Inside a robot joint, one part must hold gear, output bearing and motor on a common axis and pass the gear's reaction, 1100 Nm at peak, to the housing. The datum is the face on which the gear's fixed ring sits: 155 mm across, sixteen M6 screws on a 140 mm circle. The output bearing, 192 mm outside, ends 19.5 mm in front, with a 164 mm spigot 2 mm long. Its sixteen M6 screws on a 178 mm circle run on into a housing ledge 4 mm behind the datum, of 164 mm bore, in a 192 mm seat. The motor case, 115 mm bore, butts 9 mm behind and takes four M4 screws on a 123 mm circle, put in from the gear side. The 50 mm rotor shaft runs in a 65 × 7 mm bearing ending 14.5 mm behind, with a 1.5 mm spring washer and a 58 × 4 mm seal against gear grease. 1000 a year.

If separate parts carried gear, bearing and motor, their errors would add up and the gear would run off centre. I make one cup that centres all three, turned from 7075-T6.

Its wall, 14 mm thick, reaches forward to the output bearing and takes that bearing's spigot. A 2 mm deep recess at its floor centres the gear's ring. On the back are a 115 mm pilot for the motor case and a boss with the seats for rotor bearing, spring washer and seal. The outside fits the housing's 192 mm seat, and the wall's back face rests on the ledge.

The gear's ring screws into threads through the 9 mm floor. With 10 kN each they hold 16 × 10 × 0.15 × 70 = 1680 Nm by friction. The sixteen long screws pass through the wall and clamp bearing, flange and ledge together. The motor case's screw heads are sunk into the floor, because the gear's ring covers them.

CAD program (build123d, mm):

```python
"""Large bearing flange."""

import math
from dataclasses import dataclass
from functools import cache
from typing import NamedTuple
from build123d import *

SLIP = 0.02  # on the radius
PILOT = 0.035  # on the radius of the outside, in the housing's seat
EDGE = 0.5  # lead-in chamfer
PITCH = {2.5: 0.45, 3: 0.5, 4: 0.7, 5: 0.8, 6: 1, 8: 1.25, 10: 1.5, 12: 1.75, 16: 2}
TAP_DRILL = {2.5: 2.05, 3: 2.5, 4: 3.3, 5: 4.2, 6: 5, 8: 6.8, 10: 8.5, 12: 10.2, 16: 14}
CLEARANCE = {2.5: 2.7, 3: 3.4, 4: 4.5, 5: 5.5, 6: 6.6, 8: 9, 10: 11, 12: 13.5}
CAP_HEAD = {2.5: 4.5, 3: 5.5, 4: 7, 5: 8.5, 6: 10, 8: 13, 10: 16, 12: 18}
HEAD_SINK = 0.3


class Screws(NamedTuple):
    d: float
    length: float
    count: int = 1
    radius: float = 0


@dataclass(frozen=True)
class Family:
    """The hollow shaft and what sits round and in it. Sizes across are radii."""
    name: str
    bearing: int
    journal: float
    bearing_seat: float
    seal_seat: float
    shaft_end: float
    shaft_bore: float
    tube: float
    tube_bore: float
    tail_bearing: int
    tail: float
    tail_seat: float
    tail_width: float
    brake: float
    brake_width: float
    brake_screws: Screws
    motor_disc: float
    output_disc: float


@dataclass(frozen=True)
class DriveBoard:
    """A drive board and the places of its sockets. Sizes across are radii."""
    name: str
    radius: float
    posts: float
    hole: float
    bundle: float
    turn: float  # in its housing
    notch: tuple  # where it begins, its width, how many
    shaft: tuple
    branch: tuple
    motor: tuple
    thermistor: tuple
    brake: tuple
    encoder: tuple
    sensor: tuple


@dataclass(frozen=True)
class Size:
    """One size of joint. Sizes across are radii; levels count from the housing's mouth toward its cap."""
    name: str
    family: Family
    board: DriveBoard
    radius: float
    wall: float
    mouth: float  # from the crossing of barrel and branch
    neck: float  # from that crossing to the face of the branch's collar
    spigot: float
    socket: float
    spigot_wall: float
    collar_screws: Screws
    gear: int
    ratio: int
    cup: float
    pitch_radius: float
    boss: float
    boss_bore: float
    spline: float
    spline_width: float
    spline_screws: Screws
    ring_bore: float
    race: float
    gear_radius: float
    ring_level: float
    ring_width: float
    ring_pilot: float
    gear_screws: Screws
    output_screws: Screws
    head_room: float  # depth of the counterbores in circular spline and outer ring
    hub: float
    hub_screws: Screws
    dowels: Screws
    spoke: float
    slit: float
    ledge_bore: float
    ledge: float
    stator: float
    stator_length: float
    stack: float
    rotor: float
    rotor_seat: float
    case: float
    case_screws: Screws
    leads: tuple  # radius, angle, hole
    standoff: float
    post_radius: float
    post_length: float
    post_angles: tuple

    band = property(lambda s: s.neck - s.radius * KNUCKLE_END / 100)
    screw_row = property(lambda s: s.band // 2)
    band_seat = property(lambda s: s.radius - BAND_WALL)
    sensor_length = property(lambda s: s.socket + GAP)
    rim = property(lambda s: s.ring_bore - SENSOR_PILOT[0])
    boss_level = property(lambda s: SENSOR_WEB + OUTPUT_WIDTH - s.sensor_length)
    gear_length = property(lambda s: s.boss_level + s.cup)
    spline_level = property(lambda s: s.gear_length - s.spline_width)
    ring_back = property(lambda s: s.ring_level + s.ring_width)
    ledge_level = property(lambda s: s.gear_length + FLANGE_PLATE)
    case_level = property(lambda s: s.gear_length + FLANGE_STEP)
    stator_level = property(lambda s: s.gear_length + FLANGE_PILOT + END_ROOM)
    floor_level = property(lambda s: s.stator_level + s.stator_length + END_ROOM)
    back_level = property(lambda s: s.floor_level + CASE_FLOOR)
    rear_level = property(lambda s: s.back_level - BEARING_WIDTH)
    disc_level = property(lambda s: s.back_level + s.family.brake_width)
    tail_level = property(lambda s: s.disc_level + DISC_HUB - s.family.tail_width)
    board_level = property(lambda s: s.back_level + s.standoff)
    end_turn = property(lambda s: (s.stator_length - s.stack) / 2)


SHOULDERS = Family(
    "Shoulder", bearing=6810, journal=25, bearing_seat=32.5, seal_seat=29, shaft_end=24, shaft_bore=20.5, tube=18.5, tube_bore=15.5,
    tail_bearing=6707, tail=17.5, tail_seat=22, tail_width=5, brake=42, brake_width=16, brake_screws=Screws(3, 30, 3, 38), motor_disc=34, output_disc=26)
ARM_BOARD = DriveBoard(
    "Arm", radius=58, posts=51, hole=11, bundle=3.5, turn=90, notch=(36, 48, 1),
    shaft=(24, 3), branch=(3, -45), motor=(-33.5, 25), thermistor=(-15, 31.5), brake=(37, 32), encoder=(21, 31), sensor=(24, -33))
LARGE = Size(
    "Large", SHOULDERS, ARM_BOARD, radius=106, wall=6, mouth=116, neck=134, spigot=98, socket=26, spigot_wall=16, collar_screws=Screws(6, 16, 18),
    gear=45, ratio=160, cup=58.5, pitch_radius=57, boss=40, boss_bore=22, spline=77.5, spline_width=19, spline_screws=Screws(6, 25, 16, 70),
    ring_bore=60, race=77.5, gear_radius=96, ring_level=1, ring_width=25, ring_pilot=82,
    gear_screws=Screws(6, 55, 16, 89), output_screws=Screws(6, 35, 16, 65.5), head_room=6.5,
    hub=40, hub_screws=Screws(10, 25, 8, 30), dowels=Screws(8, 20, 4, 34), spoke=32, slit=5, ledge_bore=82, ledge=14,
    stator=57.5, stator_length=40, stack=26, rotor=35, rotor_seat=28.5, case=65.5, case_screws=Screws(4, 12, 4, 61.5),
    leads=(50, 202, 11), standoff=71.5, post_radius=87, post_length=70, post_angles=(90, 180, 270))
KNUCKLE_END = 105
GAP = 2  # between a collar and the housing that turns on it
BAND_WALL = 1.5
SENSOR_WEB, SENSOR_PILOT = 10, (1.5, 3)  # the pilot in the roller ring: wall, length
OUTPUT_WIDTH = 5
FLANGE_PLATE, FLANGE_STEP, FLANGE_PILOT, FLANGE_BOSS, CENTRING = 4, 9, 11, 14.5, 2  # steps of the bearing flange
BEARING_WIDTH, SEAL_WIDTH, WAVE_SPRING = 7, 4, 1.5
END_ROOM, CASE_FLOOR = 1, 10
DISC_HUB = 3


def sin(angle):
    return math.sin(math.radians(angle))


def cos(angle):
    return math.cos(math.radians(angle))


FLIP = Rot(180, 0, 0)


class Holes(NamedTuple):
    """Like holes. Each place lies at a mouth, with its z out of the metal."""
    name: str
    places: list
    d: float
    depth: float
    through: bool = True
    tap: float = 0
    tap_depth: float = 0
    pitch: float = 0
    counterbore: tuple = ()
    countersink: float = 0
    reamed: bool = False


def tapped(name, places, d, depth, through=False, pitch=0):
    core, pitch = (d - pitch, pitch) if pitch else (TAP_DRILL[d], PITCH[d])
    return Holes(name, places, core, depth if through else depth + 2 * pitch, through, d, depth, pitch)


def circle_of(screws, z=0, down=False, start=None):
    """Places on a bolt circle, half a pitch off the x axis unless start says otherwise."""
    start = 180 / screws.count if start is None else start
    return at_angles(screws.radius, [start + 360 * k / screws.count for k in range(screws.count)], z, down)


def at_angles(radius, angles, z=0, down=False):
    return [Pos(radius * cos(a), radius * sin(a), z) * (FLIP if down else Pos()) for a in angles]


def outline(points, plane=Plane.XY):
    """A sketch through (x, y), (x, y, chamfer) or (x, y, 0, fillet)."""
    with BuildSketch(plane) as sketch:
        with BuildLine():
            Polyline(*[p[:2] for p in points], close=True)
        make_face()
        for p in points:
            if len(p) > 2:
                corner = sketch.vertices().sort_by_distance((*p[:2], 0))[0]
                fillet(corner, p[3]) if len(p) > 3 else chamfer(corner, p[2])
    return sketch.sketch


def turn(points, mode=Mode.ADD):
    """Revolves a profile of (radius, z) about z."""
    return revolve(outline(points, Plane.XZ), Axis.Z, mode=mode)


def drill(rows):
    """Cuts rows of holes; a blind one ends in the drill's point."""
    for row in rows:
        r, mouth = row.d / 2, (row.tap or row.d) / 2
        if row.counterbore:
            wide, deep = row.counterbore
            side = [(wide / 2, EDGE), (wide / 2, -deep), (mouth, -deep)]
        elif row.countersink:
            side = [(row.countersink / 2 + EDGE, EDGE), (mouth, mouth - row.countersink / 2)]
        else:
            side = [(mouth, EDGE)]
        if row.through:
            side += [(mouth, -row.depth - EDGE), (0, -row.depth - EDGE)]
        else:
            side += [(mouth, -row.tap_depth), (r, -row.tap_depth)] if row.tap else []
            side += [(r, -row.depth), (0, -row.depth - (0.5 if row.reamed else 0.6) * r)]
        bit = turn([(0, EDGE), *side], Mode.PRIVATE)
        with Locations(*row.places):
            add(bit, mode=Mode.SUBTRACT)


def bearing_flange_holes(s):
    mouth, case = s.ring_back - s.gear_length, s.case_screws
    return [Holes("gear screws", circle_of(s.gear_screws, mouth, down=True), CLEARANCE[s.gear_screws.d], FLANGE_PLATE - mouth),
            tapped("spline screws", circle_of(s.spline_screws, down=True), s.spline_screws.d, FLANGE_PILOT, through=True),
            Holes("case screws", circle_of(case, -CENTRING, down=True, start=0), CLEARANCE[case.d], CENTRING + FLANGE_STEP,
                  counterbore=(CAP_HEAD[case.d] + 0.5, CENTRING + case.d + HEAD_SINK))]


@cache
def make_bearing_flange(s):
    """One cup that centres the roller ring, the circular spline and the rotor's front bearing."""
    f, mouth, outside = s.family, s.ring_back - s.gear_length, s.gear_radius - PILOT
    lip, boss, seat = f.journal + 1, f.bearing_seat + 2.5, FLANGE_BOSS - BEARING_WIDTH - WAVE_SPRING
    step = [(s.spline, -CENTRING, 0.3), (s.ring_pilot, -CENTRING)] if s.ring_pilot > s.spline else []
    with BuildPart() as flange:
        turn([(lip, 0, 0.3), (s.spline, 0), *step, (s.ring_pilot, mouth, 0.3), (outside, mouth, EDGE), (outside, FLANGE_PLATE, EDGE),
              (s.ledge_bore - EDGE, FLANGE_PLATE), (s.ledge_bore - EDGE, FLANGE_STEP, EDGE), (s.stator - SLIP, FLANGE_STEP), (s.stator - SLIP, FLANGE_PILOT, EDGE),
              (boss, FLANGE_PILOT), (boss, FLANGE_BOSS, EDGE), (f.bearing_seat, FLANGE_BOSS, EDGE), (f.bearing_seat, seat), (f.seal_seat, seat, 0.3),
              (f.seal_seat, seat - SEAL_WIDTH - EDGE), (lip, seat - SEAL_WIDTH - EDGE, 0.3)])
        drill(bearing_flange_holes(s))
    return flange.part


result = make_bearing_flange(LARGE)
```
